An open optical encoder on the back of a motor needs protection from dust and fingers.

The datum is the flat rear face of the motor's end cap. The cap is 86 mm square with corners cut back to 28.5 mm from the centre lines; its draft brings the sides and the bottom in by 0.4 mm at this face, and the top is milled down to 42.2 mm above the axis. M3 threads lie at (38, 24.5) mm from the axis and at each quarter turn. The rotating shaft end stands 16 mm out of the face; the encoder board reaches 27 mm to each side and 30 mm up. On the face stand a lip, 76 mm across and 1.5 mm high, and 39 mm above the axis a lug, 13.6 mm wide and 2.5 mm high, to allow one position only.

Two leads rise at the top into a hood, whose seat is 42.2 mm above the axis and whose inside reaches 12 mm behind the face. Allow 24 mm behind the face. 80 °C; 20,000 a year.

The deepest rigid thing inside is the shaft end at 16 mm. A cover 20 mm high with a 2 mm end wall leaves it 2 mm of air.

I mould it in PA6-GF30, which keeps its shape at 80 °C, with 2 mm walls and 1° of draft so that it leaves a simple tool.

The hat is eight-sided. Its diagonal flats lie 40.2 mm from the axis, while the screws are 44.2 mm out along the diagonal. That leaves room for their heads on a 2.5 mm flange, which follows the cap's 86 mm outline 0.8 mm inside it, and so lies 0.4 mm inside the drafted face at the sides. The same inset puts the top at 42.2 mm, level with the hood's seat at the rim; 12 mm further back the draft leaves a slit of 0.2 mm under the hood. Fine dust could pass there and through the notch to the encoder, so a bead of neutral-cure silicone must go under the hood's edge when it is fitted.

A notch in the top lets the leads out. It is 12 mm long, as far as the hood covers it, and narrows from 15.2 mm at the rim to 14 mm. The cap's lug enters it, and the hollow passes the lip with 0.2 mm to spare.

CAD program (CadQuery, mm):

```python
"""Encoder cover. z = 0 is the rim, on the end cap's rear face; the cover reaches from there toward -Z, and +Y is up."""

import math
import cadquery as cq

FRAME = 86  # NEMA 34
LEDGE, SHOULDER_R, RELIEF_R = 28.5, 4, 6  # the relieved corners that let the mounting bolts pass
END_COVER_L = 20
LOBE_AT = (38, 24.5)  # the cover screws, one at each corner
LONG_DRAFT = 1
COVER_WALL, COVER_FLANGE_T, COVER_INSET, COVER_DIAGONAL, COVER_NOTCH = 2, 2.5, 0.8, 40.2, (14, 12)
M3_CLEAR = 3.4


def turned(point, angle):
    c, s = math.cos(math.radians(angle)), math.sin(math.radians(angle))
    return (point[0] * c - point[1] * s, point[0] * s + point[1] * c)


def around(points, count):
    """The points, repeated evenly about the axis."""
    return [turned(p, 360 / count * k) for k in range(count) for p in points]


def octagon(flats, radius, diagonals):
    half = diagonals * math.sqrt(2) - flats
    corners = around([(flats, -half), (flats, half)], 4)
    return cq.Sketch().polygon(corners + corners[:1]).vertices().fillet(radius).reset()


def frame_section(inset=0):
    """The motor's section: a square with relieved corners."""
    side, ledge = FRAME / 2 - inset, LEDGE - inset
    corners = around([(side, -ledge), (side, ledge), (ledge, ledge)], 4)
    reliefs = cq.selectors.BoxSelector((-ledge - 1, -ledge - 1, -1), (ledge + 1, ledge + 1, 1))
    return (
        cq.Sketch()
        .polygon(corners + corners[:1])
        .vertices(">X or <X or >Y or <Y")
        .fillet(SHOULDER_R - inset)
        .reset()
        .vertices(reliefs)
        .fillet(RELIEF_R + inset)
        .reset()
    )


LOBES = around([LOBE_AT], 4)


def end_cover_room():
    return (
        cq.Workplane("XY")
        .placeSketch(octagon(FRAME / 2 - COVER_INSET - COVER_WALL, 2, COVER_DIAGONAL - COVER_WALL))
        .extrude(COVER_WALL - END_COVER_L, taper=LONG_DRAFT)
    )


def end_cover_notch(reach):
    w, h = COVER_NOTCH
    return (
        cq.Workplane("XZ", origin=(0, 38, 0))
        .polyline([(-w / 2 - 0.6, 0), (-w / 2, -h), (w / 2, -h), (w / 2 + 0.6, 0)])
        .close()
        .extrude(38 - reach)
        .edges("|Y and <Z")
        .fillet(1.5)
    )


flange = cq.Workplane("XY").placeSketch(frame_section(COVER_INSET)).extrude(-COVER_FLANGE_T, taper=LONG_DRAFT)
shell = (
    cq.Workplane("XY")
    .placeSketch(octagon(FRAME / 2 - COVER_INSET, 4, COVER_DIAGONAL))
    .extrude(-END_COVER_L, taper=LONG_DRAFT)
    .faces("<Z")
    .edges()
    .fillet(2.5)
)
room = end_cover_room().faces("<Z").edges().fillet(0.8)
screw_holes = cq.Workplane("XY").pushPoints(LOBES).circle(M3_CLEAR / 2).extrude(-COVER_FLANGE_T)

result = flange.union(shell).cut(room).cut(end_cover_notch(FRAME)).cut(screw_holes)
```
